- Top of an outrunner's rotor: joins propeller, shaft and magnet ring, keeps rain off the coils and moves cooling air. Heights z from the arm's face.
- Propeller on z 54: M4 screws, 8 mm engaged, twelve on a 38 mm circle and four on a 20 mm square.
- Shaft: 15.98 mm neck; flange at z 50.8 to 53.8, 22 mm across, with four lugs 7 wide and 30 over; four M3 screws on a 23 mm circle.
- Front bearing: inner ring 20.4 mm across, face at z 40.5. Its fixed tube, 37 mm across, ends level with it.
- Magnet ring: 136 mm bore, 140 outside, top at z 37.5; eight radial M2 screws at z 34.9.
- 42 magnets, 8 mm wide, tops at z 32, to be evenly spaced.
- Coils reach z 36.5 and 63.3 mm radius.
- Stator core: fixed, 130 mm across, top at z 32; the air gap round it is 0.5 mm.
- 280 N, 14 N m, 3,000 rpm both ways.
- 1,500 a year.

Rain calls for a closed face, and hot coils call for air, so the fan goes underneath. Sixteen straight radial blades, 1.5 mm thick, work in both directions and blow out through sixteen rim slots of 23.5 x 7 mm.

I turn the cap from 6061-T6 billet, mill the fan, pocket and slots, and anodise it. The face thins to 1.5 mm near its edge, since thrust passes from the hub straight into the shaft's flange.

All propeller threads are blind, with about 0.9 mm left under the drill points, so water can't follow the screws. A collar overlaps the bearing tube by 1.5 mm. A 20 mm boss touches the bearing's inner ring alone.

The spigot is 135.96 mm, which leaves 0.02 mm for glue. Its lower edge has 42 notches, 8.1 mm wide, that space the magnets while they are bonded.

CAD program (CadQuery, mm):

```python
"""Rotor cap."""

import cadquery as cq
from math import asin, cos, degrees, radians, sin, tan

CORE_D = 130
CORE_Z, CORE_H = 17, 15
CORE_TOP = CORE_Z + CORE_H
BEARING_W = 9
REAR_BEARING_Z, BEARING_SPAN = 9.5, 22
FRONT_BEARING_Z = REAR_BEARING_Z + BEARING_SPAN
TUBE_D = 37
TUBE_TOP = FRONT_BEARING_Z + BEARING_W
MILL_CORNER = 4.2
ROTOR_D = 140
RING_TOP = 37.5
RING_BORE = 136
RING_SCREWS, RING_SCREW_Z = 8, 34.9
POLES, MAGNET_W, AIR_GAP, BOND = 42, 8, 0.5, 0.02
MAGNET_BORE = CORE_D + 2 * AIR_GAP
HUB_Z, BOSS_D, BOSS_BLEND = 54, 55.5, 1.5
FACE_EDGE_Z, FACE_ROOT_Z, FACE_EDGE = 50.8, 51.8, 1
SLOTS, SLOT_L, SLOT_H, SLOT_Z, SLOT_R = 16, 23.5, 7, 43.5, 3
SLOT_PITCH = 360 / SLOTS
SLOT_FLOOR = 62.5
SPIGOT_D, SPIGOT_BORE, SPIGOT_STEP_Z = RING_BORE - 2 * BOND, 129, CORE_TOP + 1
COMB_H, NOTCH_W = 1.5, MAGNET_W + 0.1  # teeth that space the magnets
BLADE_T, BLADE_Z, FAN_BORE, FAN_D, ROOF_Z = 1.5, 39, 47, 128, 49.4
COLLAR_BORE, HUB_UNDER_Z = TUBE_D + 2, TUBE_TOP + 1.5  # rain collar round the bearing tube
THRUST_BOSS_D = 20  # bears on the front bearing's inner ring alone
PROP_HOLES, PROP_PCD, PROP_SQUARE = 12, 38, 20  # propeller face: M4 on a circle and on a square
FLANGE_D, LUGS, LUG_D, LUG_W, LUG_CORNER, LUG_ROOT, LUG_PLAY = 22, 4, 30, 7, 1.2, 1.4, 0.1
FLANGE_TOP, FLANGE_PCD = HUB_Z - 0.2, 23
FLANGE_Z = FLANGE_TOP - 3
HUB_BORE = 16
EDGE, LEAD_IN, FINE_EDGE = 0.3, 0.5, 0.2
DRILL_POINT = 118
PROP_THREAD = dict(d=4, pitch=0.7, depth=8, drilled=10.1, mouth=4.8)
FLANGE_THREAD = dict(d=3, pitch=0.5, depth=6, drilled=7.2, mouth=3.4)
M2 = dict(d=2, pitch=0.4, length=5, head=4.48, key=1.3, socket=0.88, clear=2.4, sink=4.6)  # ISO 10642


def polar(r, angle):
    return r * cos(radians(angle)), r * sin(radians(angle))


def corners(wire, *places):
    """The corners of a wire that lie nearest to these places."""
    return [min(wire.Vertices(), key=lambda v: (v.Center() - cq.Vector(*place)).Length) for place in places]


def tapped_hole(d, pitch, depth, drilled, mouth):
    """A blind thread going down from z = 0, with its chamfer and the tap drill's point."""
    core = (d - pitch) / 2
    point = core / tan(radians(DRILL_POINT / 2))
    return (
        cq.Workplane("XZ")
        .polyline([(0, 0), (0, -drilled - point), (core, -drilled), (core, -depth), (d / 2, -depth),
                   (d / 2, (d - mouth) / 2), (mouth / 2, 0)])
        .close()
        .revolve(360, (0, 0, 0), (0, 1, 0))
        .val()
    )


def lug_outline(play=0):
    """The shaft's flange with its four lugs; with play, its pocket in the hub."""
    tip_r, root_r, half_w = LUG_D / 2 + play, FLANGE_D / 2 + play, LUG_W / 2 + play
    tip, root = degrees(asin(half_w / tip_r)), degrees(asin(half_w / root_r))
    pitch = 360 / LUGS
    path = cq.Workplane("XY").moveTo(*polar(root_r, -root))
    for angle in (k * pitch for k in range(LUGS)):
        path = (
            path.lineTo(*polar(tip_r, angle - tip))
            .threePointArc(polar(tip_r, angle), polar(tip_r, angle + tip))
            .lineTo(*polar(root_r, angle + root))
            .threePointArc(polar(root_r, angle + pitch / 2), polar(root_r, angle + pitch - root))
        )
    outline = path.close().val()
    middle = (FLANGE_D + LUG_D) / 4
    tips = [v for v in outline.Vertices() if v.Center().Length > middle]
    outline = outline.fillet2D(LUG_CORNER + play, tips)
    roots = [v for v in outline.Vertices() if v.Center().Length < middle]
    return outline.fillet2D(LUG_ROOT - play, roots)


def fan_passage():
    """The room between two fan blades, about +x."""
    inner, outer = FAN_BORE / 2, FAN_D / 2
    inner_angle = SLOT_PITCH / 2 - degrees(asin(BLADE_T / 2 / inner))
    outer_angle = SLOT_PITCH / 2 - degrees(asin(BLADE_T / 2 / outer))
    passage = (
        cq.Workplane("XY")
        .moveTo(*polar(inner, -inner_angle))
        .lineTo(*polar(outer, -outer_angle))
        .threePointArc((outer, 0), polar(outer, outer_angle))
        .lineTo(*polar(inner, inner_angle))
        .threePointArc((inner, 0), polar(inner, -inner_angle))
        .close()
        .val()
    )
    return passage.fillet2D(MILL_CORNER, passage.Vertices())


rim, spigot, comb_z = ROTOR_D / 2, SPIGOT_D / 2, CORE_TOP - COMB_H
section = (
    cq.Workplane("XZ")
    .polyline([
        (HUB_BORE / 2 + EDGE, TUBE_TOP), (THRUST_BOSS_D / 2, TUBE_TOP), (THRUST_BOSS_D / 2, HUB_UNDER_Z),
        (COLLAR_BORE / 2, HUB_UNDER_Z), (COLLAR_BORE / 2, BLADE_Z + LEAD_IN), (COLLAR_BORE / 2 + LEAD_IN, BLADE_Z),
        (SPIGOT_BORE / 2, BLADE_Z), (SPIGOT_BORE / 2, SPIGOT_STEP_Z), (MAGNET_BORE / 2, SPIGOT_STEP_Z),
        (MAGNET_BORE / 2, comb_z), (spigot - LEAD_IN, comb_z), (spigot, comb_z + LEAD_IN),
        (spigot, RING_TOP), (rim, RING_TOP),
        (rim, FACE_EDGE_Z), (BOSS_D / 2, FACE_ROOT_Z), (BOSS_D / 2, HUB_Z - LEAD_IN), (BOSS_D / 2 - LEAD_IN, HUB_Z),
        (HUB_BORE / 2, HUB_Z), (HUB_BORE / 2, TUBE_TOP + EDGE),
    ])
    .close()
    .val()
)
section = section.fillet2D(BOSS_BLEND, corners(section, (BOSS_D / 2, 0, FACE_ROOT_Z)))
section = section.fillet2D(FACE_EDGE, corners(section, (rim, 0, FACE_EDGE_Z)))
cap = cq.Workplane("XZ").add(section).toPending().revolve(360, (0, 0, 0), (0, 1, 0))

# Fan blades under the face, and the outlet of each passage in the rim
passage = (
    cq.Workplane("XY")
    .add(fan_passage())
    .toPending()
    .extrude(ROOF_Z - BLADE_Z)
    .translate((0, 0, BLADE_Z))
    .val()
)
rim_slot = (
    cq.Workplane("YZ", origin=(SLOT_FLOOR, 0, SLOT_Z))
    .rect(SLOT_L, SLOT_H)
    .extrude(ROTOR_D / 2 - SLOT_FLOOR + 1)
    .edges("|X")
    .fillet(SLOT_R)
    .val()
)
passages = cq.Workplane("XY").polarArray(0, SLOT_PITCH / 2, 360, SLOTS)
cap = cap.cut(passages.eachpoint(lambda loc: passage.moved(loc), True))
cap = cap.cut(passages.eachpoint(lambda loc: rim_slot.moved(loc), True))

# A notch for each magnet
cap = cap.cut(
    cq.Workplane("XY", origin=(0, 0, comb_z))
    .polarArray(CORE_D / 2 - 1, 0, 360, POLES)
    .box(ROTOR_D - CORE_D, NOTCH_W, COMB_H, centered=(False, True, False), combine=False)
)

# Threads for the ring screws
ring_thread = (
    cq.Workplane("YZ", origin=(FAN_D / 2, 0, RING_SCREW_Z))
    .circle(M2["d"] / 2)
    .extrude(spigot - FAN_D / 2)
    .val()
)
cap = cap.cut(
    cq.Workplane("XY")
    .polarArray(0, 0, 360, RING_SCREWS)
    .eachpoint(lambda loc: ring_thread.moved(loc), True)
)

# Pocket for the shaft's flange, with lead-ins on the pocket and the bore
cap = cap.cut(
    cq.Workplane("XY")
    .add(lug_outline(LUG_PLAY))
    .toPending()
    .extrude(HUB_Z - FLANGE_Z)
    .translate((0, 0, FLANGE_Z))
)
cap = cap.newObject(cap.faces(">Z").val().innerWires()[0].Edges()).chamfer(FINE_EDGE)
cap = cap.cut(
    cq.Workplane(obj=cq.Solid.makeCone(HUB_BORE / 2 - LEAD_IN, HUB_BORE / 2 + LEAD_IN, 2 * LEAD_IN,
                                       cq.Vector(0, 0, FLANGE_Z - 2 * LEAD_IN)))
)
flange_thread = tapped_hole(**FLANGE_THREAD)
cap = cap.cut(
    cq.Workplane("XY", origin=(0, 0, FLANGE_Z))
    .polarArray(FLANGE_PCD / 2, 0, 360, LUGS)
    .eachpoint(lambda loc: flange_thread.moved(loc), True)
)

# Propeller threads
prop_thread = tapped_hole(**PROP_THREAD)
prop_face = cq.Workplane("XY", origin=(0, 0, HUB_Z))
cap = cap.cut(
    prop_face.polarArray(PROP_PCD / 2, 0, 360, PROP_HOLES)
    .eachpoint(lambda loc: prop_thread.moved(loc), True)
)
cap = cap.cut(
    prop_face.rarray(PROP_SQUARE, PROP_SQUARE, 2, 2)
    .eachpoint(lambda loc: prop_thread.moved(loc), True)
)

result = cap
```
